A sensor head slides by hand between two settings on a wafer aligner. This part carries the thumb screw that locks it to a fixed bar.

Datum: the head's front face (x 0, head behind it), chuck axis (y 0), the bar's top face (z 0); mm.
- Head face: M3 threads at y −27 and −15, z 8.5. The face ends at y −32.5.
- Bar: 9 wide, centred on y −44. Its tapped M4 hole comes to x −15.75 in either setting.
- Thumb screw: captive M4 in a press-in ferrule, Ø6.4 shank, Ø10 head, for sheet about 2 thick; hardened, so that it also holds in stainless sheet.
- The bar's height varies by a few tenths; the clamped part must bear on it without strain.
- Load: finger torque of about 0.3 N m, which clamps with some 375 N.
- A fixed cone, Ø69, has its axis 69 ahead of the face in the nearer setting.
- 300 a year, clean room.

The clamping force should go straight from screw to bar, not through a bend. The tab therefore lies flat on the bar, and an upright flange only ties it to the head. One bend in 2 mm stainless 304 gives both faces. That thickness also suits the ferrule, and the steel takes rubbing on the bar without a coating.

The flange is 22 mm wide and 14.5 mm high. Its two holes are 4 mm for M3 screws, so the tab can settle up or down by 0.5 mm onto the bar before they are tightened. They lie close to the bend, so they are drilled after bending; cut in the flat, they could be drawn out of round.

The flat part reaches out past the head's side to y −51.5, to bring the 6.4 mm ferrule hole over the bar. Its front edge is at x −25.5, well clear of the cone. The tab is tumbled, since fingers touch its edges.

The model, in build123d:

```python
"""Lock tab."""

from dataclasses import dataclass
from build123d import *

UP = (0, 0, 1)
BACK = (1, 0, 0)
HANGING = (Align.CENTER, Align.CENTER, Align.MAX)
PITCH = {2: 0.4, 2.5: 0.45, 3: 0.5, 4: 0.7, 5: 0.8, 6: 1}
SHEET = 1
BEND_R = 1


@dataclass
class Holes:
    """A pattern of like holes: their mouths, the way out of them, and how they are finished."""

    name: str
    spots: list
    out: tuple
    d: float
    depth: float
    kind: str = "drill"  # drill, tap or ream
    blind: bool = False
    bore: tuple = (0, 0)  # counterbore: diameter, depth
    sink: float = 0  # countersink: diameter

    @property
    def core(self):
        return round({"drill": self.d, "tap": self.d - PITCH.get(self.d, 0), "ream": round(self.d, 1) - 0.2}[self.kind], 2)

    @property
    def core_depth(self):
        return self.depth + self.blind * {"drill": 0, "tap": 2 * PITCH.get(self.d, 0), "ream": 0.6}[self.kind]


SEAM = 19
DECK_T = 8
DECK_TOP = SEAM + DECK_T
HEAD_X = 150  # the sensing line, on the rim of a 300 mm wafer (SEMI M1)
TRAVEL = 50  # to the rim of a 200 mm wafer
BAR_X = (47.5, 109)
BAR_Y = -44
BAR_MID = sum(BAR_X) / 2
BAR_SPACER_T, BAR_H = 4, 11
BAR_TOP = DECK_TOP + BAR_SPACER_T + BAR_H
THUMB_X = BAR_MID + TRAVEL / 2
FERRULE_SHANK = 6.4
SETTING_HOLE = 4  # for M3: lets the tab settle onto the bar
TAB_T, TAB_FRONT, TAB_Y, TAB_NECK, TAB_H = 2, -25.5, (-51.5, -16), -5.5, 14.5
TAB_FLANGE_Y = (-32, -10)
TAB_SCREWS_Y, TAB_SCREWS_Z = (-27, -15), 50.5
BLOCK_X = (-31, 31.5)
TAB_HOLES = {"screws": Holes("screws", [(0, y, TAB_SCREWS_Z - BAR_TOP) for y in TAB_SCREWS_Y], BACK, SETTING_HOLE, TAB_T)}


def mouth(spot, out):
    return Plane(origin=spot, z_dir=out).location


def cut_holes(table):
    for h in table.values():
        with Locations(*[mouth(spot, h.out) for spot in h.spots]):
            Cylinder(h.d / 2, h.depth, align=HANGING, mode=Mode.SUBTRACT)
            if h.core_depth > h.depth:
                Cylinder(h.core / 2, h.core_depth, align=HANGING, mode=Mode.SUBTRACT)
            if h.bore[0]:
                Cylinder(h.bore[0] / 2, h.bore[1], align=HANGING, mode=Mode.SUBTRACT)
            if h.sink:
                Cone(h.d / 2, h.sink / 2, (h.sink - h.d) / 2, align=HANGING, mode=Mode.SUBTRACT)


def pierce(spots, out, d, depth=SHEET):
    cut_holes({"": Holes("", spots, out, d, depth)})


def slab(sketch, z0, z1, mode=Mode.ADD, plane=Plane.XY):
    extrude(plane.offset(z0) * sketch, amount=z1 - z0, dir=plane.z_dir, mode=mode)


def outline(points, radius=0):
    """A polygon with rounded corners; a third figure gives a corner its own radius."""
    with BuildSketch() as sketch:
        Polygon(*[p[:2] for p in points], align=None)
        for x, y, *own in points:
            if r := own[0] if own else radius:
                fillet(sketch.vertices().sort_by_distance((x, y, 0))[0], r)
    return sketch.sketch


def strip(path, t=SHEET, radii=None):
    """The section of a sheet with square bends; the metal lies left of the path."""
    ways = [(Vector(b) - Vector(a)).normalized() for a, b in zip(path, path[1:])]
    lefts = [Vector(-w.Y, w.X) * t for w in ways]
    one, other = [(*path[0], 0)], [(*tuple(Vector(path[0]) + lefts[0])[:2], 0)]
    for k, r in enumerate(radii or [BEND_R] * (len(path) - 2)):
        turns_left = ways[k].cross(ways[k + 1]).Z > 0
        one.append((*path[k + 1], r + t * turns_left))
        other.append((*tuple(Vector(path[k + 1]) + lefts[k] + lefts[k + 1])[:2], r + t * (not turns_left)))
    return outline([*one, (*path[-1], 0), (*tuple(Vector(path[-1]) + lefts[-1])[:2], 0), *other[::-1]])


ACROSS = Plane(origin=(0, 0, 0), x_dir=(1, 0, 0), z_dir=(0, -1, 0))  # sketch in x and z; its normal is -y


def bent_tab():
    """Origin: the block's front face, at the height of the lock bar's top."""
    root = -2 * TAB_T
    with BuildPart() as tab:
        slab(strip([(root - 1, 0), (0, 0), (0, TAB_H)], TAB_T, [TAB_T]), -TAB_FLANGE_Y[1], -TAB_FLANGE_Y[0], plane=ACROSS)
        slab(outline([(TAB_FRONT, TAB_Y[0], 3), (TAB_NECK, TAB_Y[0], 3), (TAB_NECK, TAB_FLANGE_Y[0], 1.4), (root, TAB_FLANGE_Y[0]), (root, TAB_FLANGE_Y[1]), (TAB_NECK - 1, TAB_FLANGE_Y[1]),
                      (TAB_NECK - 1, TAB_Y[1], 1), (TAB_FRONT, TAB_Y[1], 3)]), 0, TAB_T)
        pierce([(THUMB_X - HEAD_X - BLOCK_X[0], BAR_Y, TAB_T)], UP, FERRULE_SHANK, TAB_T)
    return tab.part


with BuildPart() as tab:
    add(bent_tab())
    cut_holes(TAB_HOLES)

result = tab.part
```
